- A shelf welded inside each side wall of a robot's hull, at the front shoulder. An equipment liner, a deck rail and the front cover all screw down to it.
- Datum: ground midway between the axles; y forward, z up, x outward, in mm.
- Side wall: inner face at x 207. Its top edge is level at z 365 up to y 282, then falls at 45°.
- Liner: underside z 363.5, on 2 mm spacer rings set in a foam seal, 3 mm thick when free; M4 at x 193, y 180. The equipment bay begins at y 148.
- Deck rail: M5 at x 193, y 262, pressing down with up to 300 N.
- Front cover: M4 at x 193, 76 and 136 down the slope; the landing lies 4 below the slope.
- Lower end butts against the hull pan at y 389, z 253.
- A cross bar below reaches z 356 at y 240.
- 300 a year; splashed, so the landing must be continuous.

One folded strip can serve all three neighbours, because the level landing and the slope meet at the shoulder. It is 5052-H32, like a hull sheet that must be welded, cut by laser and bent once by 45° at 4 mm inside radius.

The strip is 28 mm wide, so the screws at x 193 run down its middle, 14 mm from the weld. If the rail bears on the ledge alone, 300 N × 14 mm is spread over about 43 mm of weld. In 3 mm sheet that is 4,200/64.5 = 65 MPa. Beside a weld the metal is soft and yields at about 90 MPa; a 2 mm strip would see 146.

The top lies at z 361.5, which leaves the foam its 2 mm, and the underside clears the cross bar by 2.5 mm. The level part starts at y 154, just clear of the bay. Holes of 5.4 and 6.4 mm take M4 and M5 clinch nuts.

CAD program (build123d, mm):

```python
"""Front ledge. x = 0 is the middle of the strip, at x 193 in the hull; y and z are the hull's."""

from math import radians, sin
from build123d import *

CLINCH = {3: (4.2, 6.3, 1.5), 4: (5.4, 7.9, 2), 5: (6.4, 8.7, 2), 6: (8.7, 11, 4)}  # clinch nuts: hole, body, height
HULL_T = 3
HULL_R = 4
SHEET_T = 2
THIN_T = 1.5
KNEE = 245
TOP = 365
NOSE = 402
SHOULDER = NOSE - (TOP - KNEE)
S45 = sin(radians(45))
SCREW_RUNS = (76, 136)
GASKET_GAP = 2
LEDGE_DEPTH = SHEET_T + GASKET_GAP
LEDGE_W = 28
LEDGE_START = 154
LEDGE_END = 155
LEDGE_TOP = TOP - THIN_T - GASKET_GAP
LINER_SCREW_Y = 180
RAIL_Y = 262
DOWN = (Align.CENTER, Align.CENTER, Align.MAX)


def slope(end, depth=0):
    """On an end's slope, or depth under it: z points out and y runs downhill from the shoulder."""
    return Plane((0, end * SHOULDER, TOP), (end, 0, 0), (0, end, 1)).offset(-depth)


def downhill(run, depth=0):
    """(y, z) of a point of the front slope."""
    return SHOULDER + (run - depth) * S45, TOP - (run + depth) * S45


def folded(points, thickness, radius, plane=Plane.YZ):
    """The section of a folded sheet: the metal lies left of the line through the points."""
    line = [Vector(p) for p in points]
    ways = [(b - a).normalized() for a, b in zip(line, line[1:])]
    lefts = [Vector(-w.Y, w.X) for w in [ways[0], *ways, ways[-1]]]
    other = [p + (a + b) * (thickness / (1 + a.dot(b))) for p, a, b in zip(line, lefts, lefts[1:])]
    with BuildSketch(plane) as sketch:
        Polygon(*line, *other[::-1], align=None)
        for k in range(1, len(line) - 1):
            outer, inner = (line[k], other[k]) if ways[k - 1].cross(ways[k]).Z > 0 else (other[k], line[k])
            fillet(sketch.vertices().sort_by_distance(inner)[0], radius)
            fillet(sketch.vertices().sort_by_distance(outer)[0], radius + thickness)
    return sketch.sketch


def holes(plane, points, diameter, depth):
    """Round holes, sunk from the plane against its z."""
    with Locations(*[plane.location * Pos(*p) for p in points]):
        Cylinder(diameter / 2, depth, align=DOWN, mode=Mode.SUBTRACT)


def level(z):
    return Plane.XY.offset(z)


def shoulder_strip(inner, outer, run, start):
    """Lies under the liner from start, and down the slope to run; drawn at the front."""
    line = [downhill(run, LEDGE_DEPTH), (SHOULDER + TOP - LEDGE_TOP - LEDGE_DEPTH / S45, LEDGE_TOP), (start, LEDGE_TOP)]
    extrude(folded(line, HULL_T, HULL_R, Plane.YZ.offset((inner + outer) / 2)), abs(outer - inner) / 2, both=True)


def ledge(inner, outer, screw_x):
    """A shelf inside a side plate, for the liner, a rail and a cover."""
    shoulder_strip(inner, outer, LEDGE_END, LEDGE_START)
    holes(level(LEDGE_TOP), [(screw_x, LINER_SCREW_Y)], CLINCH[4][0], HULL_T)
    holes(level(LEDGE_TOP), [(screw_x, RAIL_Y)], CLINCH[5][0], HULL_T)


with BuildPart() as part:
    ledge(-LEDGE_W / 2, LEDGE_W / 2, 0)
    holes(slope(1), [(0, run) for run in SCREW_RUNS], CLINCH[4][0], 2 * LEDGE_DEPTH)

result = part.part
```
